All supply lines of a grinding robot plug in at one panel on the rear of its base. This part carries the sockets and closes the window behind them. We need 400 a year.

From the window's centre, across and up, in mm:

- Window 300 × 84. M6 threads around it at ±55 and ±164 across, ±53 up.
- Rubber gasket 1.5 thick, squeezed to 1.2.
- Power socket at (17, 0): body 112 × 35, flange 140 × 43, M4 screws at ±65 and ±16 from its centre.
- Signal socket at (112, 0) and tool socket at (−78, 0): body 23 across, flange 34 square, M4 screws on a 25 mm square.
- Two M12 air fittings at (−120, ±16), held by nuts.
- The sockets' screws must go in from outside, with no loose nuts behind.
- Metal dust outside; plugs are pushed and pulled by hand.

Sockets that are fitted from outside without nuts need threads in the plate itself. That sets the thickness: 4 mm of S235 gives an M4 screw more than five turns. Thinner sheet would need press nuts.

The plate is 352 × 124 mm, so it covers the gasket by 26 mm at the ends of the window and by 20 mm above and below. Eight M6 screws hold it, no more than 110 mm apart along each edge.

The cut-outs leave the bodies a little play: 113 × 36 mm for the power socket, 23.5 mm for the round ones and 12.5 mm for the air fittings. Eight millimetres remain between the flanges of the power socket and its neighbours.

The laser cuts the outline and all openings in one run. The edges are then broken, the twelve M4 holes tapped and plugged, the earth stud welded on and capped, and the plate painted.

The power and tool sockets carry 400 V, but paint and the rubber gasket part the plate from the base: without an earth of its own, it could be made live by a loose wire. An M6 stud, 16 mm long, is therefore welded to the inside, at (−78, 28), with its thread and a ring 14 mm across at its foot kept free of paint. The ring lies 7 mm inside the window's edge. A 6 mm² green-yellow lead under a self-locking nut joins the plate to the base. The eight M6 screws cannot be trusted with this: they press on rubber, which settles.

The earth screw inside the base already holds the supply's earth lead, and each such lead needs a screw of its own. The base's designer is asked for a second M6 earth screw, on a bare boss like the first one's, mirrored to the tool socket's side. The harness's designer is asked for the plate's lead, 250 mm long with an M6 ring at each end. The plate is earthed only once both are in.

The model, in build123d:

```python
"""Connector plate."""

import math
from typing import NamedTuple
from build123d import *

X, Y, Z = Vector(1, 0, 0), Vector(0, 1, 0), Vector(0, 0, 1)
PITCH = {3: 0.5, 4: 0.7, 5: 0.8, 6: 1, 8: 1.25, 10: 1.5, 12: 1.75, 16: 2, 20: 2.5, 24: 3}
CLEARANCE = {3: 3.4, 4: 4.5, 5: 5.5, 6: 6.6, 8: 9, 10: 11, 12: 13.5, 16: 17.5, 20: 22, 24: 25}
TAP_DRILL = {3: 2.5, 4: 3.3, 5: 4.2, 6: 5, 8: 6.8, 10: 8.5, 12: 10.2, 16: 14, 20: 17.5, 24: 21}
SPOT = {4: 8, 5: 10, 6: 11, 8: 15, 10: 18, 12: 20, 16: 26, 24: 48}
GASKET_GAP = 1.2


def facing(origin, out):
    """The plane through origin that looks along out; its x is the part's x, or y if it looks along x."""
    across = Y if abs(out.X) > 0.99 else X
    return Plane(origin, x_dir=across - out * across.dot(out), z_dir=out)


def spots(plane, points):
    return [plane.from_local_coords(tuple(p)) for p in points]


def grid(plane, xs, ys):
    return spots(plane, [(x, y) for x in xs for y in ys])


def point(place, *at):
    return (place * Pos(*at)).position


def way(place, *along):
    return point(place, *along) - place.position


def outline(corners):
    """A sketch through corners (x, y) or (x, y, radius); a negative radius is a chamfer."""
    if sum(a[0] * b[1] - a[1] * b[0] for a, b in zip(corners, [*corners[1:], corners[0]])) < 0:
        corners = corners[::-1]
    points, bends, edges = [Vector(*c[:2]) for c in corners], [], []
    for k, at in enumerate(points):
        size = corners[k][2] if len(corners[k]) > 2 else 0
        back, on = (points[k - 1] - at).normalized(), (points[(k + 1) % len(points)] - at).normalized()
        half = math.radians(back.get_angle(on)) / 2
        reach = size / math.tan(half) if size > 0 else -size
        crown = [at + (back + on).normalized() * (size / math.sin(half) - size)] if size > 0 else []
        bends.append([at + back * reach, *crown, at + on * reach])
    for before, bend in zip([bends[-1], *bends], bends):
        for run in ([before[-1], bend[0]], bend):
            if (run[-1] - run[0]).length > 1e-6:
                edges.append(Edge.make_three_point_arc(*run) if len(run) == 3 else Edge.make_line(*run))
    with BuildSketch() as sketch:
        make_face(edges)
    return sketch.sketch


def oblong(x0, x1, y0, y1, radius=0):
    return outline([(x0, y0, radius), (x1, y0, radius), (x1, y1, radius), (x0, y1, radius)])


def centred(size, radius):
    return oblong(-size[0] / 2, size[0] / 2, -size[1] / 2, size[1] / 2, radius)


def rod(d, z0, z1, plane=Plane.XY):
    return Solid.make_cylinder(d / 2, z1 - z0, plane.offset(z0))


class Bolts(NamedTuple):
    """A bolted joint: points on the joint face, the side of the heads, thread, screw length, and the thickness under the heads."""
    name: str
    at: list
    out: Vector
    m: int
    length: int
    grip: float

    def placed(self, place):
        return self._replace(at=[point(place, p) for p in self.at], out=way(place, self.out))

    def seen_from(self, place):
        return self.placed(place.inverse())

    def heads(self, link):
        return [link * facing(p + self.out * self.grip, self.out).location for p in self.at]


class Holes(NamedTuple):
    """Holes that reach depth below their points and pass what lies above them. kind: drill, flat (a flat bottom), ream or tap."""
    name: str
    at: list
    out: Vector
    d: float
    depth: float
    above: float = 0
    kind: str = "drill"
    pitch: float = 0

    def cutters(self):
        return [rod(self.d, -self.depth, self.above + 0.5, facing(p, self.out)) for p in self.at]


def threaded(name, at, out, m, depth, above=0, fine=0, drilled=0):
    pitch = fine or PITCH[m]
    return [Holes(name, at, out, m - fine if fine else TAP_DRILL[m], drilled or depth + 3 * pitch, above), Holes(name, at, out, m, depth, above, "tap", pitch)]


def tapped(bolts, through=0):
    return threaded(bolts.name, bolts.at, bolts.out, bolts.m, math.ceil((through or bolts.length - bolts.grip) + 2 * PITCH[bolts.m]))


def cleared(bolts, sunk=0, spot=0):
    """Clearance holes, with counterbores or spot faces that are sunk so deep."""
    seats = [Holes(bolts.name, bolts.at, bolts.out, spot or SPOT[bolts.m], -bolts.grip, bolts.grip + sunk, "flat")] if sunk else []
    return [*seats, Holes(bolts.name, bolts.at, bolts.out, CLEARANCE[bolts.m], 0.5, bolts.grip)]


def machine(builder, *features):
    """Cuts the features from the part that is being built. The piece keeps their list for the shop."""
    add([cutter for feature in features for cutter in feature.cutters()], mode=Mode.SUBTRACT)
    builder.part.features = features


PANEL_SIZE = (352, 124)
PANEL_T = 4
PANEL_BOLTS = Bolts("connector plate screws", grid(Plane.XY, (-164, -55, 55, 164), (-53, 53)), Z, 6, 16, PANEL_T + GASKET_GAP)
PANEL_FACE = Plane.XY.offset(PANEL_T + GASKET_GAP)
SOCKET_AT = {name: Pos(x, 0, PANEL_T + GASKET_GAP) for name, x in {"power": 17, "signal": 112, "tool": -78}.items()}
AIR_INLETS_AT = grid(PANEL_FACE, [-120], (-16, 16))
POWER_SOCKET_BOLTS = Bolts("power socket screws", grid(Plane.XY, (-65, 65), (-16, 16)), Z, 4, 8, 4)  # bulkhead housing, size 24 B
ROUND_SOCKET_BOLTS = Bolts("round socket screws", grid(Plane.XY, (-12.5, 12.5), (-12.5, 12.5)), Z, 4, 8, 4)
SOCKET_BOLTS = {name: (POWER_SOCKET_BOLTS if name == "power" else ROUND_SOCKET_BOLTS).placed(at) for name, at in SOCKET_AT.items()}
EARTH_STUD_AT, EARTH_STUD = Vector(-78, 28, GASKET_GAP), (6, 16)  # M6 weld stud on the inside; its thread and a ring 14 across at its foot stay free of paint

with BuildPart() as plate:
    extrude(PANEL_FACE * centred(PANEL_SIZE, 10), amount=-PANEL_T)
    extrude(SOCKET_AT["power"] * centred((113, 36), 3), amount=-PANEL_T, mode=Mode.SUBTRACT)
    add(rod(EARTH_STUD[0], -1, EARTH_STUD[1], facing(EARTH_STUD_AT, -Z)))  # rooted 1 deep in the plate
    machine(plate, *cleared(PANEL_BOLTS), Holes("round sockets", [SOCKET_AT[n].position for n in ("signal", "tool")], Z, 23.5, PANEL_T + 1),
            Holes("air inlets", AIR_INLETS_AT, Z, 12.5, PANEL_T + 1), *[hole for bolts in SOCKET_BOLTS.values() for hole in tapped(bolts, PANEL_T)])

result = plate.part
```
